We need a bench stand for a model boat; two of them carry it, 122 mm apart along the keel, and we make two a year. Allow 0.42 kg for the boat with its gear; one stand may briefly take nearly all of it.

Measured from the bench and the boat's centre line, the bottom is a shallow V. A flat keel 3 mm wide lies at 48 mm, and the bottom rises straight to a chine 25.5 mm out at 55 mm. That section is constant for at least 10 mm either side of the stand's middle. Above the chine the sides flare outward, and round tubes begin at 64 mm, which the stand must not touch. The boat must not slide sideways or tip when someone works on it. Indoor use, dry.

Four newtons is little, so stiffness and a steady foot decide the shape. The foot is 56 mm along the boat and 80 mm across, wider than the 51 mm between the chines. The top is cut to the V itself and runs 2 mm past each chine, up to 57 mm, so the boat centres itself and cannot slide off. That stays 7 mm below the tubes.

It is printed in PLA, which is stiff and cheap and never gets wet here. Three A-frames, each 9 mm thick, stand on two foot rails 7 mm wide and 8 mm high, and a notched rail joins them at the top. The sides lean in by 23.5 degrees, which leaves about 14 mm of length under the keel.

The piece prints standing on its rails. The openings between the frames close at 45 degrees toward a narrow top, and the frames' own windows are only about 3 mm wide there, so the printer bridges them without support.

CAD program (CadQuery, mm):

```python
"""Cradle. Three lattice A-frames on two foot rails, under a top rail notched to the V bottom."""

import math
import cadquery as cq

KEEL_Z, KEEL_Y = 48, 1.5  # with a narrow flat
CHINE_Y, CHINE_Z = 25.5, 55
CRADLE_L, CRADLE_W, CRADLE_H, CRADLE_LEAN = 56, 80, 57, 23.5
FRAME_T, RAIL_H, RAIL_W = 9, 8, 7
SIDES = (-1, 1)  # starboard, port


def both_sides(half):
    """A closed outline from the points of its half at positive x."""
    return [*half, *((-u, v) for u, v in reversed(half) if u)]


def edge(z):
    return CRADLE_L / 2 - z * math.tan(math.radians(CRADLE_LEAN))


bay = (CRADLE_W - 3 * FRAME_T) / 2
window = [(5, 4), (13, 4), (edge(20) - 3, 20), (edge(46) - 3, 46), (1.8, 46), (1.8, 20)]
part = (
    cq.Workplane("XZ")
    .polyline(both_sides([(edge(0), 0), (edge(CRADLE_H), CRADLE_H)])).close()
    .polyline(window).close()
    .polyline([(-x, z) for x, z in window]).close()
    .extrude(CRADLE_W / 2, both=True)
)

opening = (
    cq.Workplane("YZ")
    .polyline(both_sides([(bay / 2, RAIL_H), (bay / 2, 39), (bay / 2 - 9, 48)])).close()
    .extrude(CRADLE_L, both=True)
)
notch = (
    cq.Workplane("YZ")
    .polyline(both_sides([(KEEL_Y, KEEL_Z), (CHINE_Y, CHINE_Z), (CHINE_Y + 2, CRADLE_H)])).close()
    .extrude(CRADLE_L, both=True)
)
well = cq.Workplane("XY").box(CRADLE_L - 2 * RAIL_W, bay, RAIL_H, centered=(True, True, False))

part = part.cut(notch)
for side in SIDES:
    offset = (0, side * (FRAME_T + bay) / 2, 0)
    part = part.cut(opening.translate(offset)).cut(well.translate(offset))

result = part
```
